- One of a pair that closes the force of a 10.2 kN clamp round a small oven; 400 a year.
- Heights are from the underside of the lower yoke, along the rod.
- Yoke: 0 to 22, with an M10 hole right through. It is screwed down on a steel plate, which closes the hole at 0.
- A loose sleeve of 11 mm bore at 22 to 158, then a deck with an 11 mm hole up to 162.
- Oven lugs at 198 to 215 and 236 to 253, bored 10.3 mm. The rod slides 1 mm in them at each cycle.
- A spring of 11 mm inner diameter at 253 to 314 lifts a thin M10 nut at 314 to 319.
- Top plate at 319 to 335 with a 10.5 mm hole, and an M10 nut, 8.4 mm high, on it.
- An arm passes at 350.
- The oven is at up to 200 °C.

Half of 10.2 kN is 5.1 kN of pull. The weakest section is the M10 thread with 58 mm², so the stress is 88 MPa. 42CrMo4 bears that as a steady load with a wide margin, also beside a hot oven. But the pull comes and goes at each cycle, which makes ±44 MPa, and an M10 thread bears only about ±50 MPa without end, whatever the steel. So the rod holds, but with little to spare.

A plain 10 mm bar suits every neighbour: it slides in the 10.3 mm lugs and needs no shoulder, because the nuts and the plate under the yoke set the heights. So it is bright bar, cut to 347 mm and threaded at both ends, then blackened. The top stands 3.6 mm out of the nut and 3 mm under the arm.

The lower thread is 25 mm long, 3 mm more than the yoke. The upper one is 36 mm long and starts 3 mm below the thin nut, so that the plate's height can be set. Both end well away from the lugs, where a thread would wear the bores. Chamfers of 1 mm start the nuts: they leave an end of 8 mm, just under the thread's root of 8.2 mm. Chamfers of 0.5 mm would leave 9 mm, wider than the nuts' bore of 8.4 mm.

The part in build123d (millimetres):

```python
"""Tie rod, along z. The underside of the yoke, height 0 in the brief, is at z = 188."""

from build123d import *

LEAD = 1  # lead-in of the rod's ends, to below the thread's root
TIE_D = 10
YOKE_Z = (188, 210)
TIE_TOP = 535


def outline(corners, radius=0):
    """A polygon with round corners; a third number gives a corner its own radius."""
    with BuildSketch() as sketch:
        with BuildLine():
            Polyline([c[:2] for c in corners], close=True)
        make_face()
        for c in corners:
            if r := (c[2] if len(c) > 2 else radius):
                fillet(sketch.vertices().sort_by_distance((*c[:2], 0))[0], r)
    return sketch.sketch


def turned(profile, mode=Mode.ADD):
    """Revolves a section of (radius, z) corners about z."""
    revolve(Plane.XZ * outline(profile), Axis.Z, mode=mode)


def shaft(d, z0, z1):
    turned([(0, z0), (d / 2 - LEAD, z0), (d / 2, z0 + LEAD), (d / 2, z1 - LEAD), (d / 2 - LEAD, z1), (0, z1)])


with BuildPart() as part:
    shaft(TIE_D, YOKE_Z[0], TIE_TOP)

result = part.part
```
